The armature of a contactor rocks on this part, which is fixed under a 10 mm steel shelf and must give it a pivot line without play, 76 mm in front of the mounting plate and 6 mm above the shelf's underside. The armature's seat is a 90° groove, 23.4 mm long and 2 mm deep, that opens toward the plate and tips 9.5° forward from upright; it bears rearward with 37 N open and about 75 N closed. Under the shelf are two 6 mm locating pins 31 mm from the plate, projecting 4 mm, and two M8 threads 42 mm from it, all 12.5 mm either side of centre, between rail flanges 38 mm apart, and a 3 mm spring retainer hangs below on two M3 screws on the centre line, 44 and 52 mm from the plate; 2,000 a year.

A knife edge has no play, and the armature's own load keeps it seated. I laser cut the support from 4 mm mild steel, 37 mm wide to pass between the flanges, and bend a 23 mm nose up at 33° to reach the pivot line. At 75 N and a 10 mm lever the nose sees about 12 N/mm².

The edge is milled to 75°. In a 90° groove that leaves 15° for the 9.5° swing, with 2.5° or more spare at each end. It is case-hardened and ground so that it keeps its line, then the part is zinc plated.

Two slots, open at the rear, slide over the pins. Their closed ends take the armature's rearward push, so the M8 bolts only clamp. The M3 holes are countersunk from above, because the top face lies flat against the shelf.

The part in FreeCAD (millimetres):

```python
"""Pivot support. Its turned-up nose is the knife edge; two open slots find the studs, which are the shelf's locating pins.

The origin is on the mounting plate's front face, 56 mm below the shelf's underside; the front is -y, up is +z.
"""

import math
import FreeCAD as App
import Part
from FreeCAD import Vector

CLEAR = {3: 3.4, 4: 4.5, 5: 5.5, 6: 6.6, 8: 8.5}
SINK = 2.24  # countersink for ISO 10642, times the thread
SIDES = (-1, 1)
PLATE_H = 270
SHELF_Z = 56
STUD_X = 12.5
STUD_Y = -31
STUD_D = 6
BOLT_Y = -42
PIVOT = (-76, 62)
KNIFE_ANGLE = 75
SUPPORT_T, SUPPORT_W, SUPPORT_REAR, NOSE_Y, NOSE_W, NOSE_ANGLE = 4, 37, -26, -51, 23, 33
RETAINER_SCREWS = (-44, -52)


def polar(length, angle, origin=(0, 0)):
    a = math.radians(angle)
    return (origin[0] + length * math.cos(a), origin[1] + length * math.sin(a))


def tan(angle):
    return math.tan(math.radians(angle))


def fillet(shape, radius, points):
    """Round the edges whose midpoints are nearest to the points."""
    edges = [min(shape.Edges, key=lambda e: e.CenterOfMass.distanceToPoint(p)) for p in points]
    return shape.makeFillet(radius, edges)


SUPPORT_Z = SHELF_Z - SUPPORT_T

NOSE_KNEE = (PIVOT[0] + (PIVOT[1] - SUPPORT_Z) / tan(NOSE_ANGLE), SUPPORT_Z)
INNER_KNEE = (NOSE_KNEE[0] + SUPPORT_T * tan(NOSE_ANGLE / 2), SHELF_Z)
BEVEL_TOP = polar(SUPPORT_T / math.sin(math.radians(KNIFE_ANGLE)), KNIFE_ANGLE - NOSE_ANGLE, PIVOT)

# The bent strip, with its bevelled knife edge
profile = [PIVOT, NOSE_KNEE, (SUPPORT_REAR, SUPPORT_Z), (SUPPORT_REAR, SHELF_Z), INNER_KNEE, BEVEL_TOP]
wire = Part.makePolygon([Vector(-SUPPORT_W / 2, y, z) for y, z in profile + profile[:1]])
strip = Part.Face(wire).extrude(Vector(SUPPORT_W, 0, 0))
strip = fillet(strip, 2 * SUPPORT_T, [Vector(0, *NOSE_KNEE)])
strip = fillet(strip, SUPPORT_T, [Vector(0, *INNER_KNEE)])

# The outline from above, with the open stud slots
nose = Part.makeBox(NOSE_W, NOSE_Y - PIVOT[0] + 1, PLATE_H, Vector(-NOSE_W / 2, PIVOT[0] - 1, 0))
outline = Part.makeBox(SUPPORT_W, SUPPORT_REAR - NOSE_Y, PLATE_H, Vector(-SUPPORT_W / 2, NOSE_Y, 0))
outline = fillet(outline, 3, [Vector(s * SUPPORT_W / 2, NOSE_Y, PLATE_H / 2) for s in SIDES])
outline = fillet(outline, 1, [Vector(s * SUPPORT_W / 2, SUPPORT_REAR, PLATE_H / 2) for s in SIDES])
outline = outline.fuse(nose).removeSplitter()
outline = fillet(outline, 2, [Vector(s * NOSE_W / 2, NOSE_Y, PLATE_H / 2) for s in SIDES])

slot_r = (STUD_D + 0.3) / 2
slots = []
for s in SIDES:
    x = s * STUD_X
    left, right = Vector(x - slot_r, STUD_Y, 0), Vector(x + slot_r, STUD_Y, 0)
    end = Part.Arc(left, Vector(x, STUD_Y - slot_r, 0), right).toShape()
    sides = Part.makePolygon(
        [right, Vector(x + slot_r, SUPPORT_REAR + 1, 0), Vector(x - slot_r, SUPPORT_REAR + 1, 0), left]
    )
    slots.append(Part.Face(Part.Wire([end] + sides.Edges)).extrude(Vector(0, 0, PLATE_H)))
outline = outline.cut(slots)

holes = [
    Part.makeCylinder(CLEAR[8] / 2, SUPPORT_T + 2, Vector(s * STUD_X, BOLT_Y, SUPPORT_Z - 1))
    for s in SIDES
]
sink_r = SINK * 3 / 2
for y in RETAINER_SCREWS:
    holes.append(Part.makeCylinder(CLEAR[3] / 2, SUPPORT_T + 2, Vector(0, y, SUPPORT_Z - 1)))
    holes.append(Part.makeCone(0, sink_r, sink_r, Vector(0, y, SHELF_Z - sink_r)))

result = strip.common(outline).cut(holes)
Part.show(result)
```
